The outer wall of a pipe robot's track holds one sprocket bearing, guides the idler and covers the wiring. Six a year.

Distances run back from the sprocket axis; ± is height.
- It lies on a core 62 mm wide. With an equal plate opposite, it enters forks 78.2 mm apart.
- Bearing: 24 mm across, 6 wide, at 0. The drive's bevel wheel pushes it outward with up to 470 N. A ring needs M4 screws at ±16.
- Core screws M5: 49 (±17), 247 (±26), 366 (±24). Dowels, 5 mm: 60 (-11), 124 (+12).
- Bracket screws M5, from outside: 120, 355, 435 (±24).
- Idler block: 23.8 high, reaching 10 behind and 23 ahead of its axle at 419, moving 11 forward. Its jack screw pushes forward at 378 with 825 N.
- A sealed wire room lies beneath, 250 to 350.
- Cable elbow: M10 stud at 259, body 18 wide; its plug ends at 168 and the cable runs forward.
- The belt's tread runs at 54 mm radius.

The brackets bring 680 N.

Bracket screws come out again and again, and the jack screw pushes on a bare edge. 304 stainless keeps its threads and edges better than aluminium. I laser the outline from thicker plate, then mill both faces to 8 mm, so that the track fits its forks with 0.2 mm to spare.

The outline is a slot shape, 81 mm high and 500 mm long. It stays 13.5 mm inside the tread, and a 4 mm chamfer eases its outer edge.

The bearing seat is 6 mm deep from the inside, with 0.4 mm of relief. The shoulder round the relief, 24 mm across outside and 20 mm inside, takes the bevel wheel's 470 N at 3.4 MPa. The 1.6 mm left behind it shields the bearing, apart from a 5 mm hole in the middle. Two reamed blind holes fit the dowels and place this seat.

The idler's window is 24 mm high, opening to 32 mm at the front for a spanner on the jack screw. A recess 22 mm wide sets the elbow and plug 5 mm into the plate, and a 2 mm gutter leads the cable on. The inner face over the wire room stays flat for its seal.

The model, in CadQuery:

```python
"""Outer side plate. Takes the bevel wheel's thrust, and is the lid of the core's wire room.

x points forward from the sprocket's axis, so distances back from it are negative; y is height, and z points outward from the core.
"""

from math import radians, tan
import cadquery as cq

CLEAR = {3: 3.4, 4: 4.5, 5: 5.5, 6: 6.6, 8: 9, 10: 11}
SINK = 2.24  # ISO 10642 head, in thread diameters
LEAD_IN = 0.5


def paired(*points):
    """The points and their images across y = 0."""
    return [(x, side * y) for x, y in points for side in (-1, 1)]


BELT_PITCH = 9.525
BELT_TEETH = 116
SPROCKET_TEETH = 28
SPAN = (BELT_TEETH - SPROCKET_TEETH) / 2 * BELT_PITCH
SPROCKET_Y = 635
SIDE_T, SIDE_R, SIDE_CHAMFER = 8, 40.5, 4
RING_SCREWS = paired((0, 16))
CASE_SCREWS = paired((-49, 17))
CORE_SCREWS = paired((-247, 26), (-366, 24))
SPARE_HOLES = paired((-58, 25), (-95, 25), (-236, 19))
WINDOW_REAR, WINDOW_NECK, WINDOW_FRONT, WINDOW_H, WINDOW_HEAD_H, WINDOW_R = -446, -388, -378, 24, 32, 3
RECESS_X, RECESS_L, RECESS_W, RECESS_DEPTH = -217, 124, 22, 5
GUTTER_X, GUTTER_L, GUTTER_W, GUTTER_DEPTH = -95, 160, 10, 2
ELBOW_X = -259
ELBOW_THREAD = 10
SIDE_DOWELS = [(-60, -11), (-124, 12)]
SIDE_DOWEL_D = 5
SIDE_DOWEL_OUT = 4
DOWEL_PLAY = 0.02
WHEEL_BEARING = (12, 24, 6)
SEAT_RELIEF = 0.4
STATIONS = (200, 280, 515)
LEG_SCREW_V = 24
STRAP_SCREWS = paired(*((y - SPROCKET_Y, LEG_SCREW_V) for y in STATIONS))


def turned(*points):
    """The (radius, z) profile, revolved about the z axis."""
    return cq.Workplane("XZ").polyline(points).close().revolve(360, (0, 0, 0), (0, 1, 0))


def reamed(d, depth, by=0.3):
    """A blind dowel hole, drilled a little deeper."""
    drill = round(d - 0.2, 1) / 2
    drilled = depth + 0.6
    point = drill / tan(radians(59))
    return turned(
        (0, 0),
        (d / 2 + by, 0),
        (d / 2, by),
        (d / 2, depth),
        (drill, depth),
        (drill, drilled),
        (0, drilled + point),
    )


def side_plate():
    """What both side plates share; z = 0 lies on the core. Two dowels place the bearing's seat on the core.
    Both faces are milled, so that core and plates are 78 +/- 0.15 in the forks."""
    plate = (
        cq.Workplane("XY")
        .center(-SPAN / 2, 0)
        .slot2D(SPAN + 2 * SIDE_R, 2 * SIDE_R)
        .extrude(SIDE_T)
        .faces(">Z")
        .edges()
        .chamfer(SIDE_CHAMFER)
    )

    window = paired((WINDOW_REAR, WINDOW_H / 2), (WINDOW_NECK, WINDOW_H / 2), (WINDOW_NECK, WINDOW_HEAD_H / 2), (WINDOW_FRONT, WINDOW_HEAD_H / 2))
    opening = (
        cq.Workplane("XY")
        .polyline(window[::2] + window[::-2])
        .close()
        .extrude(SIDE_T)
        .edges("|Z")
        .filter(lambda e: not (abs(e.Center().x - WINDOW_NECK) < 0.1 and abs(e.Center().y) < WINDOW_H / 2 + 1))
        .fillet(WINDOW_R)
    )
    plate = plate.cut(opening)

    _, seat, width = WHEEL_BEARING
    plate = plate.cut(
        turned(
            (0, 0),
            (seat / 2 + LEAD_IN, 0),
            (seat / 2, LEAD_IN),
            (seat / 2, width),
            (seat / 2 - 2, width),
            (seat / 2 - 2, width + SEAT_RELIEF),
            (0, width + SEAT_RELIEF),
        )
    )

    dowel_hole = reamed(SIDE_DOWEL_D + DOWEL_PLAY, SIDE_DOWEL_OUT + 0.4)
    for x, y in SIDE_DOWELS:
        plate = plate.cut(dowel_hole.translate((x, y, 0)))

    return (
        plate.faces(">Z")
        .workplane(origin=(0, 0, 0))
        .pushPoints([(0, 0), *SPARE_HOLES, *STRAP_SCREWS])
        .hole(5)
        .pushPoints(RING_SCREWS)
        .cskHole(CLEAR[4], SINK * 4, 90)
        .pushPoints(CASE_SCREWS + CORE_SCREWS)
        .cskHole(CLEAR[5], SINK * 5, 90)
    )


result = (
    side_plate()
    .faces(">Z")
    .workplane(origin=(0, 0, 0))
    .pushPoints([(RECESS_X, 0)])
    .slot2D(RECESS_L, RECESS_W)
    .cutBlind(-RECESS_DEPTH)
    .pushPoints([(GUTTER_X, 0)])
    .slot2D(GUTTER_L, GUTTER_W)
    .cutBlind(-GUTTER_DEPTH)
    .pushPoints([(ELBOW_X, 0)])
    .hole(ELBOW_THREAD + 0.3)
)
```
